A pump cylinder is a glass tube, 22 mm outside and 70 mm long, and its dry end needs a seat that centres it in a steel wall 12.7 mm thick with a 26 mm hole. From the wall's outer face, the glass ends 39 mm inward and rests on an O-ring, 17 mm inside with a 2 mm cord, which is to be squeezed to 1.6 mm; the clamped glass pushes inward with about 150 N. An 11 mm piston moves through the open end, and a carriage travels toward the wall until the floor of its notch, 30 mm wide with 8.5 mm corners, is 47.7 mm from the wall's outer face, so stay within 45 mm of that face; make 2,000 a year.

The glass ends well behind the wall, so the seat becomes a deep cup that hangs in the hole by a flange. The flange is 30 mm across and 2 mm thick, and takes the inward push on the wall's outer face.

The cup's floor lies 40.6 mm in: 39 mm to the glass and 1.6 mm for the squeezed O-ring. With a 2 mm floor it ends at 42.6 mm, inside the limit. A 15 mm hole in the floor passes the piston with 2 mm to spare all round.

Outside it is 25.9 mm for the 26 mm hole, which also clears the sides of the carriage's notch by 2 mm, and its rounded corners by over 1 mm at the end of the stroke. Inside it is 22.1 mm for the glass. The 1.9 mm wall has 143 mm², so 150 N makes 1 MPa.

Acetal turns easily from rod and keeps the glass off the steel.

The part in build123d (millimetres):

```python
"""Cylinder cup."""

import math
from collections import namedtuple
from build123d import *

Round = namedtuple("Round", "outside inside grooves threads", defaults=((), (), ()))  # steps of (diameter, from z, to z)


def tan(angle):
    return math.tan(math.radians(angle))


FLAT_DEPTH = 0.5
SEAL_GAP = 1.6
GLASS_D = 22
GLASS_LONG = 70
TIE_LONG = 45
HEAD_THICK = 14
CUP_DEEP = GLASS_LONG + SEAL_GAP + HEAD_THICK - TIE_LONG
CUP_SEAT_D = 26
CUP_FLOOR = 2
CYLINDER_CUP = Round([(CUP_SEAT_D - 0.1, -CUP_DEEP - CUP_FLOOR, 0), (30, 0, CUP_FLOOR)], [(15, -CUP_DEEP - CUP_FLOOR, -CUP_DEEP), (GLASS_D + 0.1, -CUP_DEEP, CUP_FLOOR)])


def block(x0, x1, y0, y1, z0, z1, mode=Mode.ADD):
    with Locations((x0, y0, z0)):
        Box(x1 - x0, y1 - y0, z1 - z0, align=Align.MIN, mode=mode)


def drill(holes):
    """Drilled holes with their points, threads and countersinks."""
    kinds = {}
    for hole in holes:
        kinds.setdefault(hole[2:], []).append(Plane(hole.at, z_dir=hole.along))
    for (d, depth, size, thread, sink, _, flat), planes in kinds.items():
        r, mouth = d / 2, (size or d) / 2
        points = [(0, 0), (sink / 2, 0), (mouth, sink / 2 - mouth)] if sink else [(0, 0), (mouth, 0)]
        points += [(mouth, thread), (r, thread)] if size else []
        with BuildPart(mode=Mode.PRIVATE) as tool:
            revolve(outline([*points, (r, depth), (0, depth + (0 if flat else r / tan(59)))], Plane.XZ), Axis.Z)
        with Locations(*planes):
            add(tool.part, mode=Mode.SUBTRACT)


def outline(points, plane=Plane.XY):
    with BuildSketch(plane) as shape:
        with BuildLine():
            Polyline(*points, close=True)
        make_face()
    return shape.sketch


def contour(steps, outward):
    """Radius and height along turned steps, with a lead-in chamfer on each standing edge."""
    ends = [d if isinstance(d, tuple) else (d, d) for d, _, _ in steps]
    points = []
    for k, ((d0, d1), (_, z0, z1)) in enumerate(zip(ends, steps)):
        before, after = ends[k - 1][1] if k else None, ends[k + 1][0] if k + 1 < len(steps) else None
        edge = 0.5 if min(d0, d1) > 14 and z1 - z0 > 3 else 0.3
        stands = [d0 == d1 and d0 > 3 and (other is None or (d0 - other) * outward > 2.5 * edge) for other in (before, after)]
        points += [(d0 / 2 - outward * edge, z0), (d0 / 2, z0 + edge)] if stands[0] else [(d0 / 2, z0)]
        points += [(d1 / 2, z1 - edge), (d1 / 2 - outward * edge, z1)] if stands[1] else [(d1 / 2, z1)]
    return [p for k, p in enumerate(points) if not k or p != points[k - 1]]


def lathe(shape):
    """Revolves a turned piece, and cuts its bore and grooves."""
    skin = contour(shape.outside, 1)
    revolve(outline([(0, skin[0][1]), *skin, (0, skin[-1][1])], Plane.XZ), Axis.Z)
    runs = [[]]
    for step in shape.inside:
        runs[-1].append(step) if step[0] else runs.append([])
    for run in filter(None, runs):
        bore = bore_contour(shape, run)
        revolve(outline([(0, bore[0][1]), *bore, (0, bore[-1][1])], Plane.XZ), Axis.Z, mode=Mode.SUBTRACT)
    for d, z0, z1 in shape.grooves:
        top = max(r for r, z in skin if z0 - 1 <= z <= z1 + 1) if any(z0 - 1 <= z <= z1 + 1 for _, z in skin) else max(skin)[0]
        revolve(outline([(d / 2, z0), (top + 1, z0), (top + 1, z1), (d / 2, z1)], Plane.XZ), Axis.Z, mode=Mode.SUBTRACT)


def bore_contour(shape, steps):
    """A blind bore has no chamfer at its floor."""
    points = contour(steps, -1)
    if steps[0][1] > shape.outside[0][1] and steps[0][0] > 3:
        points[:2] = [(steps[0][0] / 2, steps[0][1])]
    if steps[-1][2] < shape.outside[-1][2] and steps[-1][0] > 3:
        points[-2:] = [(steps[-1][0] / 2, steps[-1][2])]
    return points


shape = CYLINDER_CUP
holes = ()
flats = ()

with BuildPart() as piece:
    lathe(shape)
    for z0, z1 in flats:
        block(shape.outside[0][0] / 2 - FLAT_DEPTH, 9, -9, 9, z0, z1, Mode.SUBTRACT)
    drill(holes)

result = piece.part
```
